- The releasable link in a circuit breaker's switching mechanism. It passes the closing force on while a tooth supports its tip, and folds aside when the tooth moves away.
- Datum: centre of its pivot, a 1.75 mm stud; angles from the line to the tooth.
- Tooth: supports the tip's edge on the main-pin side over 0.5 mm, centred 8 mm from the stud.
- Push link: 1.2 mm wire, 3.69 mm from the stud, 24.5° toward the main pin. It pushes with 14 N, so the tip carries at most 14 x 3.69 / 8 = 6.5 N.
- Back stop: a 1.2 mm peg, 5.88 mm from the stud at 27.2° on the other side. The latch rests there 4° back from the tooth.
- After a trip it folds 66° toward the main pin, then returns over the tooth's ramp, pushing the tooth aside.
- Room along the stud: 1 mm.
- We need 100,000 a year.

A tip that holds by 0.5 mm must keep its edge and slide off freely. At 6.5 N, the pressure on the 0.5 x 0.8 mm bite is 16 MPa, but it rubs there at every trip. I therefore case-harden the latch to 56 HRC, 0.15 mm deep, and tumble it smooth. The soft core stays tough.

Everything it meets lies in one plane, so it is a flat blank from 0.8 mm DC01 strip, pierced and blanked in one tool. That leaves 0.2 mm of the room along the stud. Zinc protects it from rust.

The holes are 1.9 mm for the stud and 1.3 mm for the wire. The play lets the latch fold without binding. About 1.1 mm of steel surrounds each hole, more than the sheet's thickness, so piercing doesn't distort the rim.

The tip is 0.7 mm wide at its end and widens along a bevel on its back. On the return, the corner where this bevel starts meets the tooth's ramp first and moves the tooth aside.

CAD program (FreeCAD, mm):

```python
"""Latch. The origin is on the axis of the main pin, on which the tooth turns; the centre of the latch's own pivot is at STUD."""

from math import acos, atan2, cos, degrees, hypot, radians, sin
import FreeCAD as App
import Part
from FreeCAD import Vector

LINK_D = 1.2
KNEE = (0, -7.5)
STUD = (2, -10.6)
LATCH_T = 0.8
LATCH_REACH = 8
BITE = 0.5
RELIEF = 0.6


def polar(length, angle, start=(0, 0)):
    return start[0] + length * cos(radians(angle)), start[1] + length * sin(radians(angle))


def bearing(a, b):
    """Distance and direction from a to b."""
    return hypot(b[0] - a[0], b[1] - a[1]), degrees(atan2(b[1] - a[1], b[0] - a[0]))


STUD_FAR, STUD_WAY = bearing(STUD, (0, 0))
LATCH_WAY = STUD_WAY + degrees(acos((LATCH_REACH - RELIEF) / STUD_FAR))  # the latch presses just past the main pin, which eases its release


def on_latch(along, across, swing=0):
    """A point measured from where the latch meets the tooth: away from the stud, and toward the main pin."""
    return polar(across, LATCH_WAY - swing - 90, polar(LATCH_REACH + along, LATCH_WAY - swing, STUD))


up = Vector(0, 0, LATCH_T)
stud = Vector(*STUD, 0)
knee = Vector(*KNEE, 0)

points = [on_latch(BITE / 2, 0), on_latch(BITE / 2, -0.7), on_latch(-0.7, -1.6), on_latch(-LATCH_REACH, -2), STUD]
outline = [Vector(*p, 0) for p in points]
arm = Part.Face(Part.makePolygon(outline + outline[:1])).extrude(up)

boss = Part.makeCylinder(2, LATCH_T, stud)

# the lug runs from the middle of the boss to a round end at the knee
far, way = bearing(STUD, KNEE)
a = Vector(*polar(3.5 / 2, way - 90, STUD), 0)
b = Vector(*polar(3.5 / 2, way - 90, KNEE), 0)
tip = Vector(*polar(3.5 / 2, way, KNEE), 0)
c = Vector(*polar(3.5 / 2, way + 90, KNEE), 0)
d = Vector(*polar(3.5 / 2, way + 90, STUD), 0)
lug_wire = Part.Wire([
    Part.LineSegment(a, b).toShape(),
    Part.Arc(b, tip, c).toShape(),
    Part.LineSegment(c, d).toShape(),
    Part.LineSegment(d, a).toShape(),
])
lug = Part.Face(lug_wire).extrude(up)

latch = boss.multiFuse([arm, lug]).removeSplitter()
latch = latch.cut(Part.makeCylinder(0.95, LATCH_T, stud))
latch = latch.cut(Part.makeCylinder(LINK_D / 2 + 0.05, LATCH_T, knee))

result = latch.removeSplitter()
Part.show(result)
```
